On the roof of a driverless truck's control box, a 1.1 kg navigation lidar must look all round over its neighbours, and 200 stands are needed a year to raise it. The roof has four M5 threads, 160 mm apart across the truck and 76 mm along it, with a cable hole in their middle. The lidar has a base of 104 × 104 mm with M5 threads at 76 × 76 mm, sees through a band from 146 to 166 mm above that base, and is 172 mm tall with its plug underneath. A beacon close by rises 266 mm above the roof. The lidar's top should stay within 330 mm of the roof, and the mount must not shake as the truck crosses floor joints.

The scan has to pass over the beacon, so the base must stand at least 266 - 146 = 120 mm above the roof. I choose 128, which gives 8 mm of clearance and puts the lidar's top at 300.

A hat section from one sheet does this with four bends and no weld: two feet, two walls and a top. In 3 mm S235 it is stiff for a load of 1.1 kg. The walls stand 124 mm apart outside and are 110 mm long, so the whole base of the lidar rests on the top. The feet reach out to 184 mm, which puts their screws outside the walls, where a driver gets at them from above.

Each wall has a window of 72 × 80 mm, so that a hand can reach the plug and the four screws under the top. A 24 mm hole in the top lets the cable down to the roof. Everything is laser-cut before bending.

The model, in OpenSCAD:

```openscad
// Lidar stand.

$fn = 96;

BOX_T = 3;
STAND_X = 62;
STAND_H = 128;
STAND_FEET = [160, 76];
LIDAR_HOLES = [76, 76];

t = BOX_T;
foot = STAND_FEET[0] / 2 + 12;
depth = 110;
eps = 1;

// The space under the sheet, grown by a given distance; the bends keep their centres.
module underside(by = 0) {
    ground = 20;
    offset(r = t + by) offset(r = -3 * t) offset(delta = 2 * t) {
        translate([-(STAND_X - t), -ground])
            square([2 * (STAND_X - t), ground + STAND_H - t]);
        translate([-foot - ground, -ground])
            square([2 * (foot + ground), ground]);
    }
}

// The section of the folded sheet, feet outwards.
module folded() {
    intersection() {
        difference() {
            underside(t);
            underside();
        }
        translate([-foot, -eps])
            square([2 * foot, STAND_H + 2 * eps]);
    }
}

module window(u0, u1, v0, v1, r) {
    translate([u0 + r, v0 + r])
        offset(r = r)
            square([u1 - u0 - 2 * r, v1 - v0 - 2 * r]);
}

module grid(size) {
    for (i = [-1, 1], j = [-1, 1])
        translate([i * size[0] / 2, j * size[1] / 2])
            children();
}

module hole(d) {
    translate([0, 0, -eps])
        cylinder(d = d, h = STAND_H + 2 * eps);
}

difference() {
    rotate([90, 0, 0])
        linear_extrude(depth, center = true)
            folded();

    rotate([90, 0, 90])
        linear_extrude(200, center = true)
            window(-36, 36, 24, STAND_H - 24, 8);

    grid(STAND_FEET) hole(5.5);
    grid(LIDAR_HOLES) hole(5.5);
    hole(24);
}
```
